- Closes an opening on top of a robot's forearm and carries the connections for the customer's tool.
- Datum: the middle of the opening; x along the forearm, y across.
- Seat: a pocket 81 × 61 mm, 2.85 deep, with a gasket 0.85 thick when fitted. Nothing of the plate should stand above the forearm.
- Opening in the seat: 58 × 42 mm. M3 threads at x = ±34, y = ±24.
- To carry: one electrical socket, M16 thread, nut 19 across flats; two air fittings, M12, nuts 14 across flats. The nuts go on from below and must pass the opening.
- Plugs are pulled by hand, often. Oil mist.
- 300 a year.

This is a flat plate with seven holes, so it is laser-cut from S235 sheet, tumbled and zinc-plated against the oil mist. The pocket leaves 2 mm above the gasket, and 2 mm sheet lies flush.

The outline is 80 × 60 with 6 mm corners, half a millimetre inside the pocket all round. The socket's 16.2 mm hole goes on the centre line at x = 14, and the two air holes of 12.2 at x = -14, y = ±12. A 14 mm nut is 16.2 over its corners, so it reaches y = 20.1 and still passes the opening, which ends at 21. Nearly 8 mm stays between the two air nuts and 11 between each of them and the socket's.

Four 3.4 mm holes take the M3 screws. With those out, the plate lifts off with its fittings on it.

The part in FreeCAD (millimetres):

```python
"""Tool panel. Its underside is z = 0. Here x counts from the wrist's axis, so the middle of the opening lies at x = -176, y = 0."""

import FreeCAD as App
import Part
from FreeCAD import Vector


def rounded(a0, a1, b0, b1, r, thickness):
    box = Part.makeBox(a1 - a0, b1 - b0, thickness, Vector(a0, b0, 0))
    corners = [e for e in box.Edges if e.BoundBox.ZLength > thickness / 2]
    return box.makeFillet(r, corners)


CLEAR = {3: 3.4}
TOOL_PANEL_T = 2
TOOL_PANEL = rounded(-216, -136, -30, 30, 6, TOOL_PANEL_T)
TOOL_PANEL_SCREWS = [(x, y) for x in (-210, -142) for y in (-24, 24)]
TOOL_SOCKET = (-162, 0)
TOOL_AIR = [(-190, -12), (-190, 12)]


def holes(d, spots):
    return [Part.makeCylinder(d / 2, TOOL_PANEL_T + 2, Vector(x, y, -1)) for x, y in spots]


openings = [*holes(16.2, [TOOL_SOCKET]), *holes(12.2, TOOL_AIR), *holes(CLEAR[3], TOOL_PANEL_SCREWS)]

result = TOOL_PANEL.cut(openings)
Part.show(result)
```
